Air and signals reach a robot's gripper through a rotary union round the tool axis. Its inner ring turns with the gripper; its outer ring must be kept from turning by a link to the wrist. Distances run along the tool axis from the wrist's tilt axis; offsets are from the tool axis, in mm.

- Wrist: a groove 24.4 wide and 3 deep, its floor at offset 70, ending at 138, with M6 threads at 113 and 131.
- Union: a radial pin, 8 across, at 200, standing out of the outer ring from offset 68 to 77.
- The tool flange turns inside, at offset 62.5; parts of the gripper circle outside, from offset 86.
- The gripper plate starts at 222.
- Seal drag: about 10 N m, either way.
- The gripper is fitted and removed along the tool axis with the union on it, and the union's bearings must not be strained.
- 300 a year.

The drag of 10 N m at about 70 from the axis is only 143 N, so a flat strip will do. It is 3 mm S235, 24 wide and 106 long, laser-cut, tumbled and blackened. Where it leaves the groove the lever is 62, and the stress is 143 × 62 / 288 = 31 MPa.

The groove's flanks take the turning force, so the two 6.6 holes only have to hold the strip down.

The far end is a fork, open along the tool axis: the union's pin slides in as the gripper goes on. The slot is 8.4 wide on the 8 pin and its bottom lies about 2 behind it. The fork thus pushes on the union only sideways, with those 143 N. Its mouth is bevelled by 2 to catch the pin.

Lying flat at offset 70 to 73, the strip clears the turning flange by 7.5 inside and the gripper's parts outside.

The model, in CadQuery:

```python
"""Torque arm."""

import cadquery as cq

FLANGE_X = 166
CLEAR = {3: 3.4, 4: 4.5, 5: 5.5, 6: 6.6, 8: 9, 10: 11, 12: 13.5, 16: 17.5, 20: 22}


def row(first, step, count, y=0):
    return tuple((first + k * step, y) for k in range(count))


TORQUE_ARM_W, TORQUE_ARM_T, TORQUE_ARM_FROM, TORQUE_PLAY = 24, 3, 104, 0.4  # it lies in the wrist's groove, and its fork holds the rotary union's stator
TORQUE_ARM_SPOTS = row(TORQUE_ARM_FROM + 9, 18, 2)
POST_L = 56
UNION_PIN = 8
UNION_PIN_Z = 22
FORK_PAST = 10


def make_torque_arm():
    """Along x from the wrist's tilt axis; z = 0 is the groove's floor, at offset 70, and z points outward. The fork is open, so that the gripper goes on and off with its union."""
    tip, slot = FLANGE_X + POST_L - UNION_PIN_Z + FORK_PAST, UNION_PIN + TORQUE_PLAY
    fork = (
        cq.Workplane("XY", origin=(tip, 0, 0))
        .slot2D(2 * (FORK_PAST + 2) + slot, slot)
        .extrude(TORQUE_ARM_T)
    )
    return (
        cq.Workplane("XY", origin=(TORQUE_ARM_FROM, 0, 0))
        .box(tip - TORQUE_ARM_FROM, TORQUE_ARM_W, TORQUE_ARM_T, centered=(False, True, False))
        .edges("|Z")
        .fillet(3)
        .cut(fork)
        .edges("|Z")
        .edges(">X")
        .filter(lambda e: abs(e.Center().y) < TORQUE_ARM_W / 4)
        .chamfer(2)
        .faces(">Z")
        .workplane(origin=(0, 0, 0))
        .pushPoints(TORQUE_ARM_SPOTS)
        .hole(CLEAR[6])
    )


result = make_torque_arm()
```
